An electrolytic capacitor makes a little hydrogen all its life and a lot of gas in a fault. This part must let the first seep out and release the second before 10 bar. It works once; the unit is then scrapped.

It fits a hole in a rigid phenolic lid. Zero is the face its head sits on, the floor of a recess 6 mm across and 0.6 mm deep. The hole is 4.0 mm across and 3.0 mm long, with a 0.3 mm lead-in at the top. Below it a pocket 6 mm across is open to the inside. Cable lugs lie 3.1 mm above zero; stay 1 mm clear of them.

It is pushed in from above by hand or a simple tool and must stay in with no other fixing. Glycol vapour, 85 °C, 200,000 a year.

Silicone lets hydrogen diffuse through, stands 85 °C and stretches enough to snap in, so one moulded piece can be seal, fastener and vent.

The plug is hollow, with a 2.8 mm bore that brings the pressure up into its head. A dimple in the top leaves a membrane 0.4 mm thick at the centre. I estimate a burst at 5 to 6 bar, or about 9 bar if the edge acts as rigidly clamped; fitted plugs must be tested.

The 4.3 mm stem is tight in the 4.0 mm hole and seals it. It is 3.2 mm long, so the 4.7 mm barb clears the hole and springs out. The barb has 11.2 mm² of rubber against 12.6 mm² of hole, so it can squeeze through.

The head is 5.2 mm across and stands 1.8 mm high, 1.3 mm below the lugs. The mould parts under the head, and the barb strips out of its half.

CAD program (build123d, mm):

```python
"""Vent plug. Hollow, barbed and tight in its hole; the membrane under the dimple bursts in a fault."""

from build123d import *

VENT_D = 5.2
VENT_H = 1.2
VENT_EDGE_R = 0.7
DIMPLE_D = 2.6
DIMPLE_H = 0.3
RECESS_H = 0.6
VENT_HOLE_D = 4
VENT_HOLE_L = 3
STEM_D, STEM_L = VENT_HOLE_D + 0.3, VENT_HOLE_L + 0.2  # tight, and long enough for the barb to spring out
BARB_D, BARB_TIP_D, BARB_LAND, BARB_L = 4.7, 3.7, 0.4, 1.4  # passes the hole with its bore still open
VENT_BORE_D, MEMBRANE_T = 2.8, 0.4  # bursts at 5 to 6 bar in 60 Shore A
VENT_ROOF = RECESS_H + VENT_H - DIMPLE_H - MEMBRANE_T

top, tip = RECESS_H + VENT_H, -STEM_L - BARB_L
dimple_r = DIMPLE_D**2 / (8 * DIMPLE_H) + DIMPLE_H / 2
with BuildPart() as plug:
    with BuildSketch(Plane.XZ):
        Polygon((0, VENT_ROOF), (VENT_BORE_D / 2, VENT_ROOF), (VENT_BORE_D / 2, tip), (BARB_TIP_D / 2, tip),
                (BARB_D / 2, -STEM_L - BARB_LAND), (BARB_D / 2, -STEM_L), (STEM_D / 2, -STEM_L),
                (STEM_D / 2, 0), (VENT_D / 2, 0), (VENT_D / 2, top), (0, top), align=None)
        with Locations((0, top - DIMPLE_H + dimple_r)):
            Circle(dimple_r, mode=Mode.SUBTRACT)
    revolve(axis=Axis.Z)
    fillet(plug.edges().group_by(Axis.Z)[-1].sort_by(SortBy.LENGTH)[-1], VENT_EDGE_R)

result = plug.part
```
